Fourteen fingers, in pairs above and below, bridge each of six breaker studs to a flat 12 mm thick bar in the cell, so each carries 86 A of 1200 A, at 40 °C without fans. Measured from the cluster's centre, a finger presses into a groove of radius 8, sunk 0.8 into the 12 mm thick stud, at 52 forward, and on the bar at 52 rearward, which may arrive 4 off the middle. Leaf springs push on its back 24 from the mid-plane with 32 to 40 N for each end and dip to 22.3 in the middle; out of the cell it rests in a spool's groove, 6.4 wide and 22.6 in root diameter, on an axis 14 rearward. The year's need is 50,400.

At 50,400 a year a die is well worth having, so the whole shape lies in one plane and is stamped from 6 mm copper, then silvered for the contact faces. The 6 mm fits the spool's groove with 0.4 to spare.

Both ends have a nose of radius 8. One drops into the stud's groove and keeps the finger in place lengthwise; the other makes a line of contact on the flat bar and can rock as the cluster tilts.

Beyond each nose a ramp of 28° opens to 10.1 from the mid-plane, where the lip's radius of 1.5 takes over and runs out at 11.4. A bar 4 off the middle reaches 6 + 4 = 10, so it still meets the ramp and enters, with 0.1 to spare before the radius.

The finger is 14 deep over most of its length. In the middle its back drops by 3 to clear the springs' dip, and a hollow of 23 diameter fits over the spool. About 10 x 6 is left there, and 86 A over 59 mm² is 1.5 A/mm², low enough to run without a fan.

The part in OpenSCAD (millimetres):

```openscad
// Cluster contact. Bridges from the breaker's stud to the cell's 100 x 12 bar; its ramps take a bar that is 4 off the middle. Out of the cell it rests on the spool.

$fn = 96;

BOTH = [-1, 1];
PLAY = 0.2;
STUD_T = 12;
FINGER_NOSE = 52;
FINGER_END = 64;
FINGER_D = 16;
FINGER_T = 6;
FINGER_BACK = 24;
GROOVE = 0.8;
SPOOL_ROOT = 22.6;
FINGER_Z = STUD_T / 2 - GROOVE + FINGER_D / 2;
FINGER_RAMP = 28;
SPOOL_Y = 14;

function polar(origin, radius, angle) = origin + radius * [cos(angle), sin(angle)];
function unit(v) = v / norm(v);
function xy(c) = [c[0], c[1]];

// The points of corner b, between a and c, rounded to radius r.
function corner(a, b, c, r, steps = 12) =
    r == 0 ? [b] :
    let (
        u = unit(a - b),
        v = unit(c - b),
        h = acos(u * v) / 2,
        centre = b + unit(u + v) * r / sin(h),
        start = b + u * r / tan(h) - centre,
        from = atan2(start[1], start[0]),
        turn = sign(cross(b - a, c - b)) * (180 - 2 * h)
    )
    [for (i = [0 : steps]) polar(centre, r, from + turn * i / steps)];

// A polygon; the third number rounds that corner.
module outline(corners) {
    n = len(corners);
    polygon([
        for (i = [0 : n - 1])
            each corner(xy(corners[(i + n - 1) % n]), xy(corners[i]), xy(corners[(i + 1) % n]), corners[i][2])
    ]);
}

// Rounds the sharp inside corners of a profile.
module blend(radius) {
    offset(r = -radius) offset(delta = radius) children();
}

foot = polar([FINGER_NOSE, FINGER_Z], FINGER_D / 2, FINGER_RAMP - 90);
lip = foot[1] + (FINGER_END - foot[0]) * tan(FINGER_RAMP);
half = [
    [FINGER_NOSE, 10, 0],
    [foot[0], foot[1], 0],
    [FINGER_END, lip, 1.5],
    [FINGER_END, 20, 3],
    [FINGER_NOSE, FINGER_BACK, 3],
    [22, FINGER_BACK, 3],
    [12, FINGER_BACK - 3, 3]
];
other_half = [for (i = [len(half) - 1 : -1 : 0]) [-half[i][0], half[i][1], half[i][2]]];

linear_extrude(FINGER_T, center = true)
    difference() {
        blend(1.5) {
            outline(concat(half, other_half));
            for (s = BOTH)
                translate([s * FINGER_NOSE, FINGER_Z]) circle(d = FINGER_D);
        }
        translate([SPOOL_Y, -PLAY]) circle(d = SPOOL_ROOT + 2 * PLAY);
    }
```
